A 19 mm wide, 13 mm long video camera of 9 g sits in the nose of a drone, and this part holds its left side so that it can be tilted by hand from level to 40° up and then stays put in flight. Taking the M2 thread in the middle of the camera's side as the datum, which is also the tilt axis, a 5 mm round standoff runs vertically 7.5 mm behind it and 15.5 mm out from the camera's face, with a bumper 9.5 mm below the axis and the roof 9.7 mm above. A round post of the bumper, 0.5 mm ahead of the axis and 13.5 mm out from the camera's face, rises to 7.5 mm below the axis; it tapers, and from 9.5 mm below the axis upward it is at most 7.05 mm across. We need 5,000 a year and the same number mirrored.

The camera weighs little, so the task is friction and two stops. PA6 is tough and springy enough to grip a metal post, and moulds well in thin walls.

A sleeve 19 mm long is pushed onto the standoff. Its bore is 4.92 mm on a 5 mm post, so it holds by the press alone, and it opens at both ends to lead in. A slide from each end forms it.

A 9 mm deep dome reaches the camera. An outside recess leaves a 2 mm seat, on which an M2 screw squeezes a rubber washer; that gives the friction for the tilt. The inner face is hollowed to walls of 1.7 to 2.6 mm round a 9 mm boss, to avoid sinks.

Two 2 mm pegs stand behind the camera. Its flat back meets the lower one when level and the upper one at 40°, so the stops need no extra part.

The part in CadQuery (millimetres):

```python
"""Camera cheek. A dome on the camera's left, with a sleeve on the front standoff. y runs up, and z out from the camera."""

import math
import cadquery as cq

ARM_ANGLE = 30
ARM_SCREWS = (32, 50)
M2_CLEAR = 2.2
STANDOFF_D = 5
STANDOFF_Y = ARM_SCREWS[1] * math.sin(math.radians(ARM_ANGLE))
STANDOFF_X = (-124, -76, ARM_SCREWS[1] * math.cos(math.radians(ARM_ANGLE)), 90.5)
DRAFT, CORE_DRAFT = 1, 0.6  # degrees: on the dome, hollows and recess, and on the sleeve's outside
EYE_D = 8.4
CAMERA_AT = (-131.5, 0, 94.5)
CAMERA_W = 19
CAMERA_L = 13
TILT = 40
CHEEK_D, CHEEK_T, CHEEK_BLEND, CHEEK_SEAT, CHEEK_WALL, SLEEVE_GRIP = 19, 9, 6, 2, 1.8, 0.08
STOP_PEG, STOP_AT = (2, 2.5), (-8.4, 10.7)  # pegs behind the camera end its tilt: the first's height, the second's distance aft


def polar(r, degrees):
    return r * math.cos(math.radians(degrees)), r * math.sin(math.radians(degrees))


def dome(d, height, edge):
    """A drafted disc on the inner face; edge rounds its far end."""
    return cq.Workplane("XY").circle(d / 2).extrude(height, taper=DRAFT).faces(">Z").edges().fillet(edge)


def recess(d, depth):
    """A drafted disc from the dome's top down, which narrows on the way."""
    top = cq.Plane(origin=(0, 0, CHEEK_T), xDir=(1, 0, 0), normal=(0, 0, -1))
    return cq.Workplane(top).circle(d / 2).extrude(depth, taper=DRAFT)


CHEEK_POST = (STANDOFF_X[0] - CAMERA_AT[0], STANDOFF_Y - CAMERA_W / 2)


def cheek_room():
    """The hollows in a cheek's inner face, round the screw's boss and under the sleeve."""
    x, out = CHEEK_POST
    slot = cq.Sketch().rect(4.4, CHEEK_D - 2 * 2.3).vertices().fillet(1)
    under_sleeve = (
        cq.Workplane("XY", origin=(x - 0.2, 0, 0))
        .placeSketch(slot)
        .extrude(out - EYE_D / 2, taper=DRAFT)
    )
    return (
        dome(CHEEK_D - 2 * CHEEK_WALL, CHEEK_T - CHEEK_WALL, CHEEK_BLEND - CHEEK_WALL)
        .union(under_sleeve)
        .cut(recess(9, CHEEK_T))
    )


def sleeve_cores():
    """The sleeve's bore: it leads in from both ends, and grips the standoff in its middle."""
    r, ends = (STANDOFF_D - SLEEVE_GRIP) / 2, CHEEK_D / 2
    half = [(r, ends - 0.8), (r + 0.3, ends - 0.2), (r + 0.3, 3 * ends), (0, 3 * ends)]
    return (
        cq.Workplane("XY", origin=(CHEEK_POST[0], 0, CHEEK_POST[1]))
        .polyline([(px, -py) for px, py in reversed(half)] + half)
        .close()
        .revolve(360, (0, 0, 0), (0, 1, 0))
    )


(x, out), (low, aft), behind = CHEEK_POST, STOP_AT, (CAMERA_L + STOP_PEG[0]) / 2
cos, sin = polar(1, TILT)

sleeve = (
    cq.Workplane("XY", origin=(x, 0, 0))
    .rect(EYE_D + 2 * 0.3, CHEEK_D)
    .extrude(out + EYE_D / 2, taper=CORE_DRAFT)
    .faces(">Z")
    .edges(">X or <X")
    .fillet(EYE_D / 2 - 0.1)
)
screw_hole = cq.Workplane("XY").circle(M2_CLEAR / 2).extrude(CHEEK_T)
pegs = (
    cq.Workplane("XY")
    .pushPoints([(behind, low), (aft, (aft * cos - behind) / sin)])
    .circle(STOP_PEG[0] / 2)
    .extrude(-STOP_PEG[1])
)

result = (
    sleeve
    .union(dome(CHEEK_D - 0.2, CHEEK_T, CHEEK_BLEND))
    .cut(cheek_room())
    .cut(recess(5.6, CHEEK_T - CHEEK_SEAT))
    .cut(screw_hole)
    .cut(sleeve_cores())
    .union(pegs)
)
```
